- A vacuum gauge is connected here, on the side of a coating stand's roughing line.
- The port stands on an upright pot, 45 mm across. The pot has a level socket, 14.5 mm wide, whose flat floor lies 20 mm from the pot's axis (the datum). A 10 mm hole leads on from it.
- The other end takes the user's gauge or a blank: KF10, 30 mm outside, with a recess 12.2 mm across and 2.5 mm deep for the centring ring.
- The hinged clamp is 39 mm across without its bolt and reaches 5.6 mm behind the flange's face. It has to open by hand without touching the pot.
- High vacuum inside, 1 bar outside, room temperature.
- One per stand, 300 stands a year.

The KF10 face fixes one end and the pot's socket the other; the neck between them is mine to choose. I turn the port in one piece from 304L bar, which saves a weld between flange and tube.

The neck is 14 mm outside and 10 mm inside. It enters the socket with 0.5 mm of play, and its bore runs on from the pot's hole without a step.

Overall length is 25 mm, which puts the face 45 mm from the pot's axis. Between the pot's side and the back of the clamp that leaves 45 − 5.6 − 22.5 = 17 mm, enough for the weld and for fingers on the clamp.

The flange's rim is 3 mm thick, and its back slopes at 15°, so the clamp draws the faces together as it closes.

The model, in build123d:

```python
"""Gauge port. The origin is the middle of the neck's end, on the socket's floor 20 mm from the pot's axis; z points level away from the pot."""

from math import radians, tan
from build123d import *

GAUGE_L = 25
KF10 = (30, 12.2, 14, 10)
KF_RIM = 3
KF_RECESS = 2.5
KF_TAPER = 15


def turned(*points):
    with BuildPart() as body:
        with BuildSketch(Plane.XZ):
            Polygon(*points, align=None)
        revolve(axis=Axis.Z)
    return body.part


def kf_flange(size, z):
    """Half section of a KF flange that faces up at z, from its neck round to its bore."""
    outside, recess, neck, bore = (d / 2 for d in size)
    back = z - KF_RIM - (outside - neck) * tan(radians(KF_TAPER))
    return [(neck, back), (outside, z - KF_RIM), (outside, z), (recess, z), (recess, z - KF_RECESS), (bore, z - KF_RECESS)]


result = turned((KF10[3] / 2, 0), (KF10[2] / 2, 0), *kf_flange(KF10, GAUGE_L))
```
